The outer end of each hexacopter arm, a carbon tube with 16 mm outside and 14 mm inside diameter, has to be closed and its sawn edge covered. Some builders will later run three motor leads into the tube, a bundle that passes a 10 mm ring, so they must be able to open the closure with a knife and still have the edge covered; the leads come down 7 mm beyond the tube's end. It is pushed in by hand, stays put in flight without glue, and 300 are used a year.

A push fit in a tube whose bore varies a little calls for something springy, so I turn it from HDPE bar. The spigot is 8 mm long and 13.5 mm across, with two barbs of 14.5 mm. In the 14 mm bore they are squeezed by 0.5 mm, and the spigot's 1 mm wall gives way as they go in.

The 17 mm head covers the tube's edge all round. It is 4 mm long, which leaves 3 mm for the leads to turn in.

Inside, an 11.5 mm bore runs from the spigot's tip almost through the head and leaves a face only 0.6 mm thick. Cut out, that face turns the plug into a lined passage, about 11 mm clear where the barbs press. Spigot and hollow are turned in one chucking; the parted face is finished in soft jaws, since its thickness decides how easily it cuts.

The model, in build123d:

```python
"""Arm plug."""

from build123d import *

ARM_D = 16
ARM_WALL = 1
PLUG_D, PLUG_HEAD, PLUG_EDGE = 17, 4, 0.8
PLUG_FACE = 0.6  # a knock-out: with it cut away, the plug is a bush for the motor's leads and their plugs
SPIGOT_D, SPIGOT_BORE, SPIGOT_L = 13.5, 11.5, 8
BARBS, BARB_PITCH, BARB_RAMP, BARB_LAND, BARB_TIGHT = 2, 3.5, 2, 0.3, 0.5


def spigot_outline():
    """(r, z) along the outside of a spigot, from its tip to the head at z = 0."""
    root, crest = SPIGOT_D / 2, (ARM_D + BARB_TIGHT) / 2 - ARM_WALL
    barb = [(root, 0), (crest, BARB_RAMP), (crest, BARB_RAMP + BARB_LAND), (root, BARB_RAMP + BARB_LAND + crest - root)]
    return [(r, z + k * BARB_PITCH - SPIGOT_L) for k in range(BARBS) for r, z in barb] + [(root, 0)]


floor = PLUG_HEAD - PLUG_FACE
with BuildPart() as plug:
    with BuildSketch(Plane.XZ):
        Polygon(*spigot_outline(), (PLUG_D / 2, 0), (PLUG_D / 2, PLUG_HEAD), (0, PLUG_HEAD), (0, floor), (SPIGOT_BORE / 2, floor), (SPIGOT_BORE / 2, -SPIGOT_L), align=None)
        fillet(vertices().sort_by_distance((PLUG_D / 2, PLUG_HEAD))[0], PLUG_EDGE)
    revolve(axis=Axis.Z)

result = plug.part
```
